A mobile robot's 6.1 kg battery, 180 mm wide, 152 mm long and 124 mm high, enters from below through a hatch in the 4 mm base plate and rests on a tray flush with the plate's underside. We need the part that holds it down from above and keeps it from sliding sideways in shocks of 2 g. Measured from the plate's top and the battery's middle, the battery's top is 120 mm up, and two foam pads of 30 mm diameter at x = ±70 mm lie on it, squeezed to 2 mm. The plate has M4 threads at x = ±106, y = ±8 mm; the hatch ends at x = ±91.5 mm, wheel openings begin at ±139 mm, and a deck hangs 138 mm up. Indoor use, 800 a year.

The battery comes from below, so this part can stay fixed and act as a stop. A single bridge does it: a laser-cut strip of 2 mm aluminium, 32 mm wide, with four bends.

- The legs stand 181 mm apart inside, 0.5 mm clear of the battery on each side, so they also stop it sideways.
- The crossbar's underside is 122 mm up, which leaves the pads their 2 mm. Its top at 124 mm stays 14 mm under the deck.
- The feet turn outward to x = ±114 mm, with four 4.5 mm holes over the threads, where a driver reaches them from above.

At 2 g upward the battery pushes with 120 N, 60 N a pad. Taken as a simple beam, the bar sees 60 × 20.5 / 21.3 = 58 MPa. The alloy yields at about 190 MPa, which leaves room for the pads' own squeeze.

CAD program (CadQuery, mm):

```python
"""Battery strap."""

import cadquery as cq


def pair(x, y, centre=(0, 0)):
    return [(centre[0] - x, centre[1] + y), (centre[0] + x, centre[1] + y)]


def four(x, y, centre=(0, 0)):
    return pair(x, -y, centre) + pair(x, y, centre)


CLEAR = {3: 3.4, 4: 4.5, 5: 5.5, 6: 6.6}  # clearance holes, ISO 273 medium
BASE_T = 4
SHEET = 2
BASE_Z = 63  # underside of the base plate, above the floor
BASE_TOP = BASE_Z + BASE_T
BATTERY = (180, 152, 124)
BATTERY_TOP = BASE_Z + BATTERY[2]
BATTERY_PAD = (30, 3, 2)
BATTERY_STRAP_W, BATTERY_FOOT, BATTERY_SCREWS = 32, 114, four(106, 8)
BATTERY_SPAN, BATTERY_RISE = BATTERY[0] / 2 + 0.5, BATTERY_TOP + BATTERY_PAD[2] - BASE_TOP
BATTERY_STRAP_LINE = [(-BATTERY_FOOT, 0), (-BATTERY_SPAN, 0), (-BATTERY_SPAN, BATTERY_RISE), (BATTERY_SPAN, BATTERY_RISE), (BATTERY_SPAN, 0), (BATTERY_FOOT, 0)]
STRAP_OUTSIDE = [
    (BATTERY_FOOT, SHEET),
    (BATTERY_SPAN + SHEET, SHEET),
    (BATTERY_SPAN + SHEET, BATTERY_RISE + SHEET),
    (-BATTERY_SPAN - SHEET, BATTERY_RISE + SHEET),
    (-BATTERY_SPAN - SHEET, SHEET),
    (-BATTERY_FOOT, SHEET),
]


def at_bend(edge):
    return abs(edge.Center().x) < BATTERY_SPAN + 2 * SHEET


def on_outside(edge):
    """Edges on the underside of the feet or the top of the strap."""
    z = edge.Center().z
    return z < SHEET / 2 or z > BATTERY_RISE + SHEET / 2


strap = (
    cq.Workplane("XZ")
    .polyline(BATTERY_STRAP_LINE + STRAP_OUTSIDE)
    .close()
    .extrude(BATTERY_STRAP_W / 2, both=True)
)

# bent at an inner radius of one thickness
strap = strap.edges("|Y").filter(lambda e: at_bend(e) and not on_outside(e)).fillet(SHEET)
strap = strap.edges("|Y").filter(lambda e: at_bend(e) and on_outside(e)).fillet(2 * SHEET)

screw_holes = cq.Workplane("XY").pushPoints(BATTERY_SCREWS).circle(CLEAR[4] / 2).extrude(SHEET)

result = strap.cut(screw_holes)
```
